We need the inboard wall of a bay in which a wheel rocker swings, in a mobile robot's steel chassis. Datum is the rocker's pivot axis, square to the wall.

- **Front wall:** 395.2 mm ahead.
- **Bulkhead:** 70 mm behind.
- **Floor plate:** top face 78 mm below; it ends flush with this wall's face in the bay. **Top plate:** underside 193.2 mm above. Both are 4.76 mm mild steel and can be cut to suit you.
- **Pivot pin:** 25 mm, carried here and in the opposite wall; up to 3 kN on this one.
- **Two stop plates** end at this wall with tabs 30 x 9.53 mm, 4 mm long. One lies level, its tab centred 230 mm ahead and 98.9 above. The other stands upright, centred 67.9 ahead and 110 above. Each brings up to 2.5 kN.

The bay is open to floor dirt; electrics lie on the other side. 400 a year.

The wall closes a box of mild steel plates, so it is S235 too, laser cut and welded in. At 4.76 mm thick, the pin presses on its hole with 3,000/(25 x 4.76) = 25 MPa, which is low for a joint that hardly turns.

Two tabs on the upper edge and two on the lower, 30 wide, sit at the pivot and 320 mm ahead. They locate the wall before welding, in slots in the top plate and in notches in the floor plate's edge; the stop plates' shoulders keep it from slipping out of the notches into the bay. They are 4 mm high, so they end inside the 4.76 mm plates.

The stop plates' tabs enter two slots with 0.2 mm of play and relieved corners, so a square tab seats fully. The pivot hole is reamed through both walls after welding, because weld distortion would put separately finished holes out of line. The laser cuts it to 24 mm, which leaves the reamer 0.5 mm all round; a hole cut at its finished 25 mm would leave it nothing. The opposite wall's designer is asked to have that hole cut to 24 mm too. There are no other openings, and seam sealer closes the slots' gaps and the joints between the welds, which keeps dirt from the electrics.

The part in OpenSCAD (millimetres):

```openscad
// Inner web. The rocker's pivot axis runs along x at y = -200, z = 130; ahead is -y.

$fn = 96;

PLATE_T = 4.76; // this wall and the plates round it
HEAVY_T = 6.35;
PAD_T = 9.53;
FLOOR_Z = 52; // top of the floor plate
TOP_Z = 328; // top of the chassis
CORE_Y = 600;
WEB_TOP = TOP_Z - PLATE_T;
MID_Y = -130; // front face of the middle bulkhead
// the plates' tabs locate them in each other's slots
TENON_W = 30;
TENON_H = 4;
TENON_PLAY = 0.2;
TENON_RELIEF = 0.6;
INNER_TENON_Y = [-520, -200];
PIVOT_Y = -200;
PIVOT_Z = 130;
ROCKER_TOP = 55;
HORN_FACE = 30;
SIDE_ROCK = 2.9;
PIN_D = 25;
PIN_REAM = 1; // the laser cuts the pivot holes so much smaller; they are reamed to PIN_D after welding
BUFFER_H = 20;
STRIKE_PAD = 50;
SIDE_BUFFERS = [[-230, ROCKER_TOP, 0], [110, HORN_FACE, 90]]; // lever, edge, turn


// Slot for a tab of that section, with relieved corners.
module mortise(size) {
    across = size[0] + TENON_PLAY;
    along = size[1] + TENON_PLAY;
    square([across, along], center = true);
    for (u = [-1, 1], v = [-1, 1])
        translate([u * (across - TENON_RELIEF) / 2, v * (along - TENON_RELIEF) / 2])
            circle(TENON_RELIEF);
}


// Tabs on the upper and lower edge of a chassis plate.
module tenons(places) {
    for (u = places, z = [FLOOR_Z, WEB_TOP])
        translate([u, z])
            square([TENON_W, 2 * TENON_H], center = true);
}


// A stop plate's place about its rocker's pivot: the strike pad meets the buffer at the end of the range.
module over_pad(lever, edge, turn, rock) {
    rotate(turn)
        translate([lever, (abs(lever) + STRIKE_PAD / 2) * sin(rock) + (edge + HEAVY_T) * cos(rock) + BUFFER_H])
            children();
}


// The stop plates' tabs lie in these, and their shoulders set the bay's width.
module stop_mortises(pivot, buffers, rock) {
    for (buffer = buffers)
        translate([pivot, PIVOT_Z])
            over_pad(buffer[0], buffer[1], buffer[2], rock)
                translate([0, PAD_T / 2])
                    mortise([TENON_W, PAD_T]);
}


module pivot_hole(x) {
    translate([x, PIVOT_Z])
        circle(d = PIN_D - PIN_REAM);
}


// The profile lies in the yz plane.
rotate([90, 0, 90])
    linear_extrude(height = PLATE_T)
        difference() {
            union() {
                translate([PLATE_T - CORE_Y, FLOOR_Z])
                    square([MID_Y - PLATE_T + CORE_Y, WEB_TOP - FLOOR_Z]);
                tenons(INNER_TENON_Y);
            }
            stop_mortises(PIVOT_Y, SIDE_BUFFERS, SIDE_ROCK);
            pivot_hole(PIVOT_Y);
        }
```
